Inside a sealed boat hull, two motor controllers, each limited to 20 A, have only still air to cool them. They and a fuse holder need a common mount that also carries their heat away. From its middle, the hull's four posts for 2.9 mm screws stand at 27 mm fore and aft and 62 mm to each side. Each controller has a 26 × 48 mm base centred 9 mm aft and 44 mm out, with M3 ears 18 mm ahead of and behind its own centre; the fuse holder's M3 ears lie 23 mm forward and 27 mm to each side. All of it is screwed down from above. Plan on 4,000 a year.

With no airflow, what helps is area. A plate of 64 × 140 mm has 8,960 mm² on each face, 3.6 times the two controllers' bases together. Aluminium conducts the heat out to its edges; a plastic shelf would keep it under the controllers. I choose 5052-H32, 2 mm thick and laser-cut, and leave it bare because the hull is closed.

The same plate is the mount. Four 3.4 mm holes near the corners meet the hull's posts. Six 4.2 mm holes take M3 clinch nuts, pressed in from below, so controllers and fuse can be fitted on the bench and every screw is driven from above. The controllers sit flat on the metal, with no nut under their bases.

The corners are rounded to 5 mm, to spare hands and cables as the plate goes in.

The model, in build123d:

```python
"""Heat spreader."""

from build123d import *

CLEAR_D = 3.4
CLINCH_D = 4.2
SPREADER = (64, 140, 2)
SPREADER_SCREWS = [(x, y) for x in (-27, 27) for y in (-62, 62)]
ESC_X = 9
ESC_Y = 44
ESC_EAR = 18
FUSE_X = -23
FUSE_EAR = 27


def both(x, y, *z):
    """A place to port and its twin to starboard."""
    return [(x, -y, *z), (x, y, *z)]


def rounded(corners):
    """A flat outline from its corners (x, y, radius)."""
    with BuildSketch() as flat:
        Polygon(*[(x, y) for x, y, _ in corners], align=None)
        for x, y, r in corners:
            if r:
                fillet(flat.vertices().sort_by_distance((x, y, 0))[0], r)
    return flat.sketch


def pierced(corners, holes):
    """A flat piece from its corners (x, y, radius) and its holes (x, y, diameter)."""
    with BuildSketch() as flat:
        add(rounded(corners))
        for x, y, d in holes:
            with Locations((x, y)):
                Circle(d / 2, mode=Mode.SUBTRACT)
    return flat.sketch


def oblong(x0, x1, half, radius):
    return [(x0, -half, radius), (x1, -half, radius), (x1, half, radius), (x0, half, radius)]


SPREADER_NUTS = [(ESC_X + x, y) for y in (-ESC_Y, ESC_Y) for x in (-ESC_EAR, ESC_EAR)] + both(FUSE_X, FUSE_EAR)
HEAT_SPREADER = oblong(-SPREADER[0] / 2, SPREADER[0] / 2, SPREADER[1] / 2, 5), [(x, y, CLEAR_D) for x, y in SPREADER_SCREWS] + [(x, y, CLINCH_D) for x, y in SPREADER_NUTS]
flat = pierced(*HEAT_SPREADER)
thickness = SPREADER[2]

with BuildPart() as part:
    extrude(flat, amount=thickness, dir=(0, 0, 1))

result = part.part
```
